Three flat latches in a switch box each need a fixed bracket that holds the end of a return spring and stops the latch's swing. One design is to serve all three: 4,500 a year.

- The bracket is fixed to the sheet face on which the latch pivots. The latch is 3 mm plate, 5 to 8 mm above that face.
- Seen from the pivot, the spring lies along the sheet, 14 mm to one side. Its fixed end is 25 mm out, at the latch's mid-thickness.
- The springs are 7 mm outside, with bores of 5.4 and 6 mm, and push with up to 21 N.
- Each latch has a heel reaching 34 mm from its pivot. It must stop when its edge is 7 mm to the spring's side.
- The heel presses with up to 40 N, at 25 mm from the pivot.
- The bracket's fixing must lie clear of the latch. Indoors.

Spring and stop sit close together, so one strip can do both jobs. It is 1.5 mm DC01, 14 mm wide, laser cut and joggled on a press brake.

The joggle lifts the strip's end until its mid-thickness is 6.5 mm above the sheet. That is the middle of the latch, so the spring pushes in the latch's own plane and the heel meets the strip edge to edge.

Half of the 14 mm width puts the edge 7 mm from the spring's axis, exactly where the heel must stop. No separate stop is needed. The heel's 40 N acts across the width, where the strip is stiff: 40 x 21 mm = 0.84 N m gives 17 MPa.

A spur 4 mm wide and 4 mm long enters the spring. Its diagonal is 4.3 mm, so it fits both bores.

The foot is 17 mm long and starts 46 mm from the pivot, beyond the heel, where it can be spot welded. The seat is tumbled and welded on bare, since paint would keep the welding current out. It is then powder coated together with the sheet that carries it.

CAD program (OpenSCAD, mm):

```openscad
// Spring seat. The origin is on the sheet face under the strip's raised end, 25 mm out from the latch's pivot
// and 14 mm to the side, below the spring's axis. +X runs along the spring toward the latch, +Z away from the sheet.

$fn = 96;

SHEET = 1.5;
PLATE = 3;
SPACER = 5;
LATCH_W = 14;
SPUR_W = 4;

z = SPACER + PLATE / 2;

function heading(a, b) = atan2(b[1] - a[1], b[0] - a[0]);
function normal(angle) = [-sin(angle), cos(angle)];

// The middle line moved sideways by d, with its bends as arcs of radius r about their centres.
function side(points, r, d) = [
    for (i = [0 : len(points) - 1])
        let (
            last = len(points) - 1,
            j = max(i, 1),
            k = min(i, last - 1),
            a = heading(points[j - 1], points[j]),
            b = heading(points[k], points[k + 1]),
            turn = sign(b - a),
            centre = points[i] + turn * r * (normal(a) + normal(b)) / (1 + cos(b - a)),
            steps = ceil(abs(b - a) * $fn / 360)
        )
        for (n = [0 : steps])
            centre + (d - turn * r) * normal(a + (b - a) * n / max(steps, 1))
];

// The section of bent sheet about its middle line; r is the inner radius of the bends.
module bent(t, points, r) {
    right = side(points, r + t / 2, -t / 2);
    left = side(points, r + t / 2, t / 2);
    polygon(concat(right, [for (i = [len(left) - 1 : -1 : 0]) left[i]]));
}

union() {
    rotate([90, 0, 0])
        linear_extrude(LATCH_W, center = true)
            bent(SHEET, [[-38, SHEET / 2], [-21, SHEET / 2], [-12, z], [0, z]], r = SHEET);
    translate([0, 0, z])
        cube([8, SPUR_W, SHEET], center = true);
}
```
